- The resistance of a braking resistor: 20 ohm within 5%, 500 W continuous, and 7,500 J in 5 s from running temperature.
- Wound on a ceramic tube, 60 mm outside.
- Ends join two metal bands round the tube, 63 mm outside and 12 mm wide. Their inner edges are 95 mm either side of the tube's middle.
- Refractory cement will embed the turns and needs about 2 mm between them to flow in.
- Up to 600 V across the whole winding.
- Turns reach 450 °C in normal duty.
- One per product, 2,000 products a year.

Between the bands there are 190 mm for the turns, and 2 mm gaps set the pitch. NiCr 80/20 stands far more than 450 °C and has a high resistivity, 0.00109 ohm mm.

With 0.9 mm wire, 61 turns at 3 mm pitch fill 183 mm. The length is 61 × 191.4 mm = 11.67 m, and 0.00109 × 11,670 / 0.636 = 20.0 ohm. Gaps are 2.1 mm, and at 600 V neighbouring turns differ by about 10 V.

The wire weighs 62 g. If it kept all 7,500 J it would warm by about 270 K, to some 720 °C, so the overload is survivable even before the cement takes its share.

It is wound directly on the banded tube. Each end leaves on a tangent, climbs to the band's outer face, turns along the axis and lies about 8 mm on the band for a spot weld.

The part in build123d (millimetres):

```python
"""Winding."""

from math import atan, degrees, pi, sqrt
from build123d import *

CORE_D = 60
WIRE_D = 0.9
TURNS = 61
PITCH = 3
COIL_R = (CORE_D + WIRE_D) / 2
BAND_T = 1.5
LEAD_ANGLE = degrees(atan(PITCH / (2 * pi * COIL_R)))
TAIL_BEND_R, TAIL_L = 1.5, 10
TAIL_RISE = sqrt((COIL_R + BAND_T) ** 2 - COIL_R**2) - TAIL_BEND_R  # tangent up onto the band


def tail_path(way):
    """An end of the wire leaves the core on a tangent and turns along the axis onto its band."""
    end = Vector(COIL_R, 0, way * TURNS * PITCH / 2)
    knee = end + Vector(0, way * (TAIL_RISE + TAIL_BEND_R), 0).rotate(Axis.X, LEAD_ANGLE)
    return end, knee, knee + (0, 0, way * (TAIL_BEND_R + TAIL_L))


with BuildPart() as winding:
    with BuildLine() as path:
        for k in range(TURNS):
            Helix(PITCH, PITCH, COIL_R, (0, 0, (k - TURNS / 2) * PITCH))
        for way in (1, -1):
            FilletPolyline(*tail_path(way), radius=TAIL_BEND_R)
    with BuildSketch(Plane(tail_path(-1)[-1])):
        Circle(WIRE_D / 2)
    sweep(path=path.wire())

result = winding.part
```
